Please design the piece that gives the screws of a cover something to bite on. The cover closes a round port, 150.5 mm across, in the 3.4 mm steel wall of a robot's chain case. It is taken off to reach a sprocket, which comes out through the port.

Measured from the port's centre, six M5 screws stand on a 185 mm circle, the first one level with the centre. They pass 5.5 mm holes in the wall and reach 7.6 mm beyond its inner face. They only hold a cover of about 1.8 kg and squeeze a 3 mm O-ring, which lies inside their circle, but they are undone at every service. They go in with medium thread locker. The case is 263 mm wide inside and holds fluid grease. Yearly need: 160.

A 3.4 mm wall gives an M5 thread only four turns, too few for screws that are undone often. A ring behind the wall, 6.35 mm thick, gives eight, and the screws still reach right through it.

It is laser cut from S235, which welds easily to the wall. The ring runs from 172 to 198 mm across, so the 185 mm screw circle lies in the middle of its 13 mm width, with 4 mm of metal either side of each thread. Its bore stands well outside the 150.5 mm port, so the sprocket still passes. One ring also puts all six threads in place at once, where loose nuts would need six welds.

The ring's core holes are cut at 4.2 mm; the program draws them at the thread's 5 mm. Two stepped pins, 5.4 mm in the wall's holes and 4.1 mm in the ring's, line the two up while the ring is welded. The threads are tapped after welding, through the wall's own holes.

The six holes open into the case outside the O-ring, so grease could seep out by them. The thread locker closes the threads. A tight weld seam round both the ring's bore and its outer edge must close the gap between ring and wall.

CAD program (build123d, mm):

```python
"""Disc backing."""

from build123d import *

PLATE = 6.35
DISC_PCD = 185
DISC_BACKING = (172, 198)


def ring_of(pcd, count, start=0):
    return [tuple(Vector(pcd / 2, 0).rotate(Axis.Z, start + 360 * k / count))[:2] for k in range(count)]


def holes(d, points):
    """Round holes in the sketch that is being drawn."""
    with Locations(*points):
        Circle(d / 2, mode=Mode.SUBTRACT)


diameters = DISC_BACKING
screws = ring_of(DISC_PCD, 6)

with BuildPart() as ring:
    with BuildSketch():
        Circle(diameters[1] / 2)
        Circle(diameters[0] / 2, mode=Mode.SUBTRACT)
        holes(5, screws)
    extrude(amount=PLATE)

result = ring.part
```
